On the side deck of a small survey boat we want an anchor for a lashing strap that ties down loose leads and gear.

The strap is hook-and-loop webbing, 25 mm wide, sewn in a loop round the anchor. The deck offers one M5 thread, with a washer 10 mm across and 1 mm thick on it to keep the anchor off the skin. The strap may be pulled in any direction along the deck. Allow for a hard tug by hand, 200 N.

Bare hands and webbing rub on it all day, in sun and river water. 40 a year.

One thread and a pull from any side suggest a flat tab that can be set round its screw to face the load. It is laser cut from 2 mm aluminium 5052-H32.

The tab is 36 mm wide, round about the screw, and reaches 32 mm out. The strap's slot is 30 x 4 mm and lies 24 mm from the screw, so 25 mm webbing lies flat in it. Outside the slot a bar 6 mm deep is left for the sewn loop.

At 200 N the two 3 mm cheeks beside the slot carry 200 / (2 x 3 x 2) = 17 MPa. The bar, taken as simply supported over 30 mm with the pull spread over the strap's 25 mm, has a section of 2 x 6² / 6 = 12 mm³ and sees 875 / 12 = 73 MPa. Both are far from yield.

The outer corners are rounded to 5 mm. The piece is tumbled before anodising, because a laser-cut edge would saw at webbing and fingers.

CAD program (build123d, mm):

```python
"""Strap tab."""

from build123d import *

SHEET = 2
M5_CLEAR = 5.5
WEBBING = 25
TAB_WIDTH = 36
TAB_SLOT = 24
TAB_REACH = 32
HANGING = (Align.CENTER, Align.CENTER, Align.MAX)


def drill(points, diameter, plane=Plane.XY, depth=None):
    """Holes down from a plane: blind to a depth, or else 40 to each side."""
    with Locations(*[plane.location * Pos(*p) for p in points]):
        Cylinder(diameter / 2, depth or 80, align=HANGING if depth else Align.CENTER, mode=Mode.SUBTRACT)


with BuildPart() as tab:
    with BuildSketch():
        Circle(TAB_WIDTH / 2)
        with Locations((0, -6)):
            RectangleRounded(TAB_WIDTH, TAB_REACH + 6, 5, align=(Align.CENTER, Align.MIN))
        with Locations((0, TAB_SLOT)):
            SlotOverall(WEBBING + 5, 4, mode=Mode.SUBTRACT)
    extrude(amount=SHEET)
    drill([(0, 0)], M5_CLEAR)

result = tab.part
```
